- Encloses one side and half the rear of a gantry carriage's lower end, with the lift motor inside.
- Datum: the arm's vertical axis and the box's underside.
- Carriage plate: side face 48 mm from the axis; M3 threads 55 mm behind the axis, 8 and 84 mm up.
- Front closure: its rear face is 72 mm ahead of the axis. Pilot holes for 2.9 mm screws lie in side faces at 48 mm, 63 mm ahead of the axis, 8 and 84 mm up.
- Rear bracket: flat face 144.5 mm behind the axis; M4 thread 7 mm off the middle, 46 mm up.
- Above: a hood begins 93 mm up, and a fixed cover passes at 96.5 mm. Below: the lift rises to 4 mm under the box.
- Loads: knocks, vibration, and up to 10 N from cables that hang on the rear bracket, 119 mm below its thread.
- Left and right are both needed: 80 a year in total.

Only light loads reach this cover, so 1.5 mm 5052 sheet is enough, and it adds little to the moving mass. It is laser cut, its rear corner is rolled to an outside radius of 36 mm, and it is powder coated.

The height is 92 mm, which leaves 1 mm under the hood and 4.5 mm under the fixed cover. The side runs from the front closure to 146 mm behind the axis, then turns in and stops 0.5 mm short of the middle. The two sides thus meet with a 1 mm gap and don't fight each other at assembly.

All holes lie symmetrically about mid-height, 46 mm. Turned upside down, the same piece fits the other side, so there is one blank and one bend for all 80.

The part in OpenSCAD (millimetres):

```openscad
// Carriage side.

$fn = 192;

SKIN_T = 1.5;
SEAT = 1;  // rails lie in milled seats, against one edge
RAIL12_TOP = 13;
ARM_HALF = 48;
BOX_H = 92;
ARM_FRONT = -72;
BOX_REAR = 146;
BOX_R = 36;
SPINE_REAR = 37;
BACK_Y = SPINE_REAR - SEAT + RAIL12_TOP;
BACK_T = 12;

LEFT = [0, -90, 0];
FRONT = [90, 0, 0];

// Clearance diameters
CLEAR_2_9 = 3.4;
CLEAR_3 = 3.4;
CLEAR_4 = 4.5;

outside = ARM_HALF + SKIN_T;
inside = BOX_REAR - SKIN_T;
eps = 0.01;

function both(v, middle = 0) = [middle - v, middle + v];

// Quarter circle about the centre of the rounded rear corner
function corner(r) = [
    for (i = [0 : $fn / 4])
        let (a = i * 360 / $fn)
        [outside - BOX_R + r * cos(a), BOX_REAR - BOX_R + r * sin(a)]
];

function reversed(points) = [for (i = [len(points) - 1 : -1 : 0]) points[i]];

module bore(d, point, way, depth) {
    translate(point)
        rotate(way)
            translate([0, 0, -eps])
                cylinder(d = d, h = depth + eps);
}

module profile() {
    polygon(concat(
        [[ARM_HALF, ARM_FRONT], [outside, ARM_FRONT]],
        corner(BOX_R),
        [[0.5, BOX_REAR], [0.5, inside]],
        reversed(corner(BOX_R - SKIN_T))
    ));
}

// two of them make the grey box, with its rounded rear end
module carriage_side() {
    difference() {
        linear_extrude(BOX_H) profile();

        for (z = both(38, BOX_H / 2)) {
            // Side screws
            bore(CLEAR_3, [outside, BACK_Y + BACK_T / 2, z], LEFT, 8);
            // Shelf screws
            bore(CLEAR_2_9, [outside, ARM_FRONT + 9, z], LEFT, 9.5);
        }

        // Loop screw
        bore(CLEAR_4, [7, BOX_REAR, BOX_H / 2], FRONT, 8);
    }
}

carriage_side();
```
